Two battery packs stand side by side in the boat, 3 kg each, and slide in from aft. Hooks hold their forward ends down, and sponge pads press on their forward faces. I need one piece that keeps them from sliding back out or lifting at the aft end, and that a hirer can take off by hand.

Take the packs' tops as zero height and their aft faces as zero length. Each pack is 74 mm wide, centred 40 mm off the middle, with edges rounded at 4 mm. Plugs and a fuse cap on the aft faces come up to 32 mm below the tops and must stay free. A bulkhead's aft face is flush with the packs' aft faces; it has M5 threads 91 mm to each side, 16 mm below the tops. The piece comes out through a hatch about 208 mm wide. Reckon with knocks of 3 g, so 90 N from each pack. 200 a year.

The packs want to go two ways, aft and up, so the piece is an angle across both. One leg hangs 25 mm down their aft faces, which stops 7 mm above the plugs and the fuse cap. The other lies 15 mm over their tops, well past the rounded edge.

The fold also makes it stiff. Pushed aft by 90 N at each pack, the bar bends between its screws with 90 x 51 mm = 4.6 N m. As an angle it sees about 25 MPa, counting that its uneven section also bows upward when pushed aft. A flat strip of the same 3 mm sheet, 28 mm high, would see about 110 MPa and bow some thirty times as far, letting the packs rattle.

It is laser-cut from aluminium 5052, which folds without cracking, and bent once. At 200 mm it covers both threads and still passes the hatch. Two 6 mm holes take M5 thumb screws with room to find the threads by feel.

The part in CadQuery (millimetres):

```python
"""Battery bar. An angle over the aft edges of both packs, under the hatch. It holds them down, and forward against their pads."""

import cadquery as cq

SIDES = (1, -1)  # port, starboard
SILL_Z = 72
BATTERY = (165, 74, 118)
TRAY_T = 2
PACK_TOP_Z = SILL_Z + TRAY_T + BATTERY[2]
BAR_L, BAR_T, BAR_LEGS, BAR_SCREW_Y, BAR_SCREW_Z = 200, 3, (15, 25), 91, 176

over, down = BAR_LEGS
bar = (
    cq.Workplane("XZ")
    .polyline([(-BAR_T, -down), (-BAR_T, BAR_T), (over, BAR_T), (over, 0), (0, 0), (0, -down)])
    .close()
    .extrude(BAR_L / 2, both=True)
    # bent at an inner radius of one thickness
    .edges(cq.selectors.NearestToPointSelector((0, 0, 0)))
    .fillet(BAR_T)
    .edges(cq.selectors.NearestToPointSelector((-BAR_T, 0, BAR_T)))
    .fillet(2 * BAR_T)
)
screws = (
    cq.Workplane("YZ")
    .pushPoints([(side * BAR_SCREW_Y, BAR_SCREW_Z - PACK_TOP_Z) for side in SIDES])
    .circle(6 / 2)
    .extrude(-BAR_T)
)

result = bar.cut(screws)
```
